Design the rear part of the upper shell of a pocket-sized school controller, 60 x 60 mm, which slides into a robot. A separate front part carries the display. Measure x from the nose, y from the centre line, z from the seam with the base.
- Outside: flush with base and front part; face at z 10; the robot's bay leaves 0.1 a side at the seam.
- The front part ends at x 35 where |y| is over 21, runs back along |y| 21 to x 41.5, then at 45° to (44, 18.5), and straight across at x 44.
- Board: top face at z 0.6. Two 1.7 mm thread-forming screws come up through it at (55, ±24.5); their tips reach z 7.7.
- A socket enters from the rear over y ±13.4, up to z 3.
- The base's rear wall has rebates at x 58.1 to 59.1, |y| 22.4 to 27.3, 1.3 deep.
- Handled and dropped by pupils. 30,000 a year.

Two screws are enough if the edges locate themselves. At the rear, two tabs 0.85 mm thick drop 1.2 mm into the base's rebates with 0.08 mm of play; they taper by 8° to find their way in. At the front, the edge leans 3° below the face, with a gap of 0.16 mm. Down the side walls the lean comes to 0.5 mm, so there the cover laps the front part by 0.3 mm. Across the face, where the channel leaves 1.1 mm of skin, it comes to only 0.06 mm: nothing laps, and the skin alone carries a thumb on its edge. The same lean lets the two halves of the mould shut along the seam without scraping.

The piece is ABS, injection moulded, with 1.8 mm walls and a 1.6 mm skin. The bosses stand near the rear corners and run 7.8 mm down to the board, so the screws clamp it against the base. Their roots are drawn sharp, and a drop could start a crack there: they must get a radius of 0.4 mm, a quarter of the skin. The rear opening is 3.3 mm high, 0.3 more than the socket, and lies on the rim, where it needs no slide. A channel 0.5 mm deep follows the seam across the face.

CAD program (build123d, mm):

```python
"""Controller cover."""

import math
from functools import cache
from build123d import *

PITCH = 10
CELL = PITCH / 2  # how far a cutting outline reaches past the shell
FLOOR_R = 0.4  # inside a case, between floor and wall
DRAFT, PIN_DRAFT = 0.55, 0.8  # degrees: on walls, on bosses and in holes
SHUT_OFF = 3  # degrees: on the sides of ports and notches, along which core and cavity shut on each other
PILOT = 1.4
CLEAR = 1.9
BOSS = 4
SHELL_H, SHELL_WALL, SHELL_SKIN, SHELL_EDGE, SHELL_CORNER = 10, 1.8, 1.6, 1, 1.8
CEILING = SHELL_H - SHELL_SKIN
DOCK_L = 110
DOCK_W = 80
CORE = 60
COVER_SEAM = ((35, 21), (41.5, 21), (44, 18.5))
COVER_STEP, COVER_CHANNEL = ((37.5, 22), (42, 22), (45, 19)), 0.5  # a shallow channel runs between seam and step
SEAM_GAP = 0.16
BOARD_T = 1.6
CORE_BOARD_Z = -1
COVER_SCREWS = [(55, s * 24.5) for s in (-1, 1)]
TAB_T = 0.85
TAB_H = 1.2
TAB_LEAD = 8
SIDE_TAB_X, FRONT_TAB_Y, REAR_TAB_Y = (14.5, 20), (8, 20), (22.5, 27.2)
DOCK_BOARD_Z = -6.6
DOCK_TOP = DOCK_BOARD_Z + BOARD_T
EDGE_SOCKET_Y = 13.4
EDGE_SOCKET_TOP = 3
CUT = Mode.SUBTRACT


def about(middle, size):
    return middle - size / 2, middle + size / 2


def lean(height, draft=DRAFT):
    """What the draft takes off over that height."""
    return abs(height) * math.tan(math.radians(draft))


def prism(outline, z, draft=0):
    """The outline raised from z[0] to z[1]; draft narrows it on the way."""
    with BuildPart() as part:
        extrude(outline, amount=abs(z[1] - z[0]), dir=(0, 0, 1), taper=draft)
    return Pos(0, 0, z[0]) * (part.part if z[1] > z[0] else part.part.mirror(Plane.XY))


def slab(x, y, z, corner=0, draft=0):
    """A block over the spans x, y and z."""
    with BuildSketch() as outline, Locations((sum(x) / 2, sum(y) / 2)):
        size = abs(x[1] - x[0]), abs(y[1] - y[0])
        RectangleRounded(*size, corner) if corner else Rectangle(*size)
    return prism(outline.sketch, z, draft)


def notch(x, y, z):
    """An opening in a rim at z[0], with leaning sides; x and y are its spans at its bottom z[1]."""
    flare = lean(z[1] - z[0], SHUT_OFF)
    return slab(*[(min(span) - flare, max(span) + flare) for span in (x, y)], z, draft=SHUT_OFF)


def peg(at, d, z, draft=0):
    """A round post or hole, d across at z[0]."""
    plane = Plane((*at, z[0]), x_dir=(1, 0, 0), z_dir=(0, 0, z[1] - z[0]))
    height = abs(z[1] - z[0])
    return Solid.make_cone(d / 2, d / 2 - height * math.tan(math.radians(draft)), height, plane) if draft else Solid.make_cylinder(d / 2, height, plane)


def rounded_off(body, z, edge):
    """The body, which runs from z[0] to z[1], with round edges at z[1]."""
    with BuildPart() as part:
        add(body)
        fillet(part.faces().sort_by(Axis.Z)[-1 if z[1] > z[0] else 0].edges(), edge)
    return part.part


def tub(x, y, z, corner, edge):
    """The outside or the hollow of a shell: widest at its rim z[0]."""
    return rounded_off(slab(x, y, z, corner, DRAFT), z, edge)


def pilot(at, z, relief=1):
    """The hole, open at z[0], in which a case screw forms its thread; it starts wider, so that the boss doesn't split."""
    step = z[0] + math.copysign(relief, z[1] - z[0])
    return Part() + peg(at, CLEAR, (z[0], step), PIN_DRAFT) + peg(at, PILOT, (step, z[1]), PIN_DRAFT)


CORE_TOP = CORE_BOARD_Z + BOARD_T


def core_room(side):
    return tub((SHELL_WALL, CORE - SHELL_WALL), about(0, CORE - 2 * SHELL_WALL), (0, side * CEILING), 0.6, FLOOR_R)


def core_shell(side):
    with BuildPart() as shell:
        add(tub((0, CORE), about(0, CORE), (0, side * SHELL_H), 0.6, 0.4))
        add(tub((0, DOCK_L), about(0, DOCK_W), (0, side * SHELL_H), SHELL_CORNER, SHELL_EDGE), mode=Mode.INTERSECT)
        add(core_room(side), mode=CUT)
    return shell.part


def edge_socket_way(side):
    """The gap in the walls that the card-edge socket passes."""
    depth = EDGE_SOCKET_TOP + 0.3 if side > 0 else DOCK_TOP - 0.3
    return notch((CORE - 3, CORE + 3), about(0, 2 * EDGE_SOCKET_Y + 0.7), (0, depth))


def rim_tabs(front):
    """The spans (x, y) of the tabs on the rim of the front part (front) or the cover"""
    inner, rear = CORE / 2 - SHELL_WALL, CORE - SHELL_WALL
    if front:
        return [((SHELL_WALL - TAB_T, SHELL_WALL), FRONT_TAB_Y), *[(SIDE_TAB_X, (s * inner, s * (inner + TAB_T))) for s in (-1, 1)]]
    return [((rear, rear + TAB_T), [s * y for y in REAR_TAB_Y]) for s in (-1, 1)]


def ahead_of(line, z, grow=0, draft=0):
    """What lies ahead of a line across the controller's face, over the span z."""
    wide = CORE / 2 + CELL
    half = [(-CELL, -wide), (line[0][0], -wide), *[(x, -y) for x, y in line]]
    with BuildSketch() as outline:
        Polygon(*half, *[(x, -y) for x, y in half[::-1]], align=None)
        if grow:
            offset(amount=grow, kind=Kind.INTERSECTION)
    return prism(outline.sketch, z, draft)


def seam_side(way):
    """What lies ahead of the front part's edge (way -1) or the cover's (1). Below the face the seam leans, so that the cover laps the front part at the side walls"""
    return ahead_of(COVER_SEAM, (0, SHELL_H + 1), lean(SHELL_H, SHUT_OFF) + way * SEAM_GAP / 2, SHUT_OFF)


@cache
def make_controller_cover():
    with BuildPart() as cover:
        add(core_shell(1))
        add([seam_side(1), edge_socket_way(1)], mode=CUT)
        add(ahead_of(COVER_STEP, (SHELL_H - COVER_CHANNEL, SHELL_H + 1)), mode=CUT)
        add([slab(x, y, (0, -TAB_H), draft=TAB_LEAD) for x, y in rim_tabs(False)])
        add([peg(at, BOSS - 0.3, (CEILING, CORE_TOP), PIN_DRAFT) for at in COVER_SCREWS])
        add([pilot(at, (CORE_TOP, CEILING)) for at in COVER_SCREWS], mode=CUT)
    return cover.part


result = make_controller_cover()
```
